Side wall of a drone's battery box; one design serves left and right. Datum: mid-length of the box at its floor's underside, x aft, y up.

- Floor panel at y = 0 to 2, roof at 58 to 60. Both have tabs 12 mm long at x = −70, 0 and 70.
- Rear panel at x = 84.5 to 86.5, with a 12 mm tab centred at y = 30.
- The door closes against x = −84.5. An M3 thumb screw holds it at (−78, 5).
- The hub's underside is at y = 65, but screw ends hang down to 62 at x = ±36.3.
- A sliding plate passes under the floor at x = 10 to 55, both ways from the middle.
- A radio receiver, 34 × 18 mm, is stuck on at (0, 33.5).
- The wall carries 45 N from the floor to the roof.
- The battery needs cooling air.
- 60 a year.

Two flat walls tie the box together, so each is one routed piece of 2 mm carbon plate, with slots for the other panels' tabs and epoxy in the joints. Being flat, it can be turned over for the other side.

The slots are 13.8 × 2.1 mm. Their 0.8 mm corners lie beyond the 12 mm tabs. About 3 mm of wall stays outside each slot. The floor's 45 N comes to 15 N a tab, which bends that strip to about 18 MPa.

Those strips stand above the roof and below the floor, where the screw ends and the sliding plate need room. Between the tabs the edges are therefore cut back level with the panels, in notches 52 mm long.

Two 38 × 32 mm windows let air to the battery and leave the middle solid for the receiver. A 3.4 mm hole near the lower front corner passes the thumb screw, and both front corners are bevelled.

CAD program (build123d, mm):

```python
"""Box side. x runs aft, y up. The origin lies 78.5 above the brief's datum: the floor's underside is at y = -78.5."""

from build123d import *

SHEET = 2
CORNER = 1.3  # inside corners of the notches
M3_CLEAR = 3.4
CLAMP_H = 11.5
PLATE_FACE = CLAMP_H + SHEET
BOX_L = 169
BOX_H = 56
BOX_FRONT, BOX_REAR = -BOX_L / 2, BOX_L / 2
BOX_GAP = 5  # between the hub's underside and the roof, for the screw ends
ROOF_Z = -PLATE_FACE - BOX_GAP - SHEET
FLOOR_Z = ROOF_Z - BOX_H - SHEET
DOOR_BAR_H = 6
REBATE = 0.5
LATCH_AT = 7  # the thumb screw, from the front of the threaded bar let into the door's back
LATCH_Y, LATCH_Z = BOX_FRONT - REBATE + LATCH_AT, FLOOR_Z + SHEET + DOOR_BAR_H / 2
BOX_TABS, BOX_TAB_L, BOX_SLOT_R, BOX_SLOT_PLAY, BOX_WEB = (-70, 0, 70), 12, 0.8, 0.1, 3
SIDE_NOTCH_AT, SIDE_NOTCH_L = 35, 52  # above, they clear the screw ends under the hub, and below, the sliding plate
SIDE_WINDOW_YS, SIDE_WINDOW_L, SIDE_WINDOW_H, SIDE_WINDOW_Z, BOX_WINDOW_R = (-52, 52), 38, 32, -48, 6  # for cooling

rear, top, bottom = BOX_REAR + SHEET + BOX_WEB, ROOF_Z + SHEET + BOX_WEB, FLOOR_Z - BOX_WEB
slot = (BOX_TAB_L + 2 * (BOX_SLOT_R + BOX_SLOT_PLAY), SHEET + BOX_SLOT_PLAY, BOX_SLOT_R)
with BuildPart() as wall:
    with BuildSketch():
        Polygon((BOX_FRONT, FLOOR_Z), (BOX_FRONT + 2 * BOX_WEB, bottom), (rear, bottom), (rear, top), (BOX_FRONT + BOX_WEB, top), (BOX_FRONT, top - BOX_WEB), align=None)
        with Locations(*[(s * SIDE_NOTCH_AT, z) for s in (-1, 1) for z in (top, bottom)]):
            RectangleRounded(SIDE_NOTCH_L, 2 * BOX_WEB, CORNER, mode=Mode.SUBTRACT)
        with Locations(*[(y, z + SHEET / 2) for y in BOX_TABS for z in (ROOF_Z, FLOOR_Z)]):
            RectangleRounded(*slot, mode=Mode.SUBTRACT)
        with Locations((BOX_REAR + SHEET / 2, ROOF_Z - BOX_H / 2)):
            RectangleRounded(*slot, rotation=90, mode=Mode.SUBTRACT)
        with Locations(*[(y, SIDE_WINDOW_Z) for y in SIDE_WINDOW_YS]):
            RectangleRounded(SIDE_WINDOW_L, SIDE_WINDOW_H, BOX_WINDOW_R, mode=Mode.SUBTRACT)
    extrude(amount=SHEET)
    with Locations((LATCH_Y, LATCH_Z)):
        Hole(M3_CLEAR / 2)

result = wall.part
```
